A circuit board is soldered to the back of a small brushed motor and rests against it meanwhile. Something has to keep the board's copper off the steel can, at 7.4 V, and bear the heat of soldering for a few seconds.

The motor's back is flat, 24.4 mm across. From its centre rises a 6.4 mm boss. Two tabs, each 2 × 0.4 mm with the long side across the line that joins them, stand 9 mm either side of the centre. All three pass through to the board. The gap to fill is 0.4 mm. The part must stay on the motor by itself while the motor is handled and turned over, and while it slides, back first, into a 24.5 mm bore in the case. We build 20,000 servos a year with one each.

A flat sheet that fills 0.4 mm is all the job needs, so it is cut from a roll on a steel-rule die. Fish paper suits it: it insulates, doesn't melt under a brief soldering heat and comes with adhesive, which holds it on the motor until the board arrives.

The disc is 23.5 mm across, 0.45 mm a side inside the can when it is centred. A 7 mm hole clears the boss by 0.3 mm a side. Placed 0.3 mm off centre, the disc still has its edge 0.15 mm inside the can. The edge of a 24 mm disc would stand 0.1 mm outside the can there and could catch in the bore, which leaves only 0.05 mm a side. The slots for the tabs are 2.6 × 1.5 mm, which leaves 0.3 mm at each end of a tab and 0.55 on its faces, enough to drop on by hand. About 2 mm of paper remains outside each slot. The shape is the same after half a turn, so there are two right ways to place it.

The part in OpenSCAD (millimetres):

```openscad
// Motor insulator. Self-adhesive fish paper on the motor's back: the board lies on it while the tabs are soldered.

$fn = 96;

WALL = 1.6;
MOTOR_L = 30.8;
MOTOR_FACE_Z = 36.2;
MOTOR_TAB_Y = 9;
CORNER_STEP_Z = 2.2;
BOARD_T = 1.2;
BOARD_Z = CORNER_STEP_Z + WALL;
BOARD_HOLE_D = 7;
TAB_SLOT_L = 2.6;
INSULATOR_D = 23.5;
INSULATOR_SLOT_W = 1.5;
INSULATOR_T = MOTOR_FACE_Z - MOTOR_L - BOARD_Z - BOARD_T;

module slot(length, width) {
    hull()
        for (side = [-1, 1])
            translate([side * (length - width) / 2, 0])
                circle(d = width);
}

linear_extrude(height = INSULATOR_T)
    difference() {
        circle(d = INSULATOR_D);
        circle(d = BOARD_HOLE_D);
        for (side = [-1, 1])
            translate([0, side * MOTOR_TAB_Y])
                slot(TAB_SLOT_L, INSULATOR_SLOT_W);
    }
```
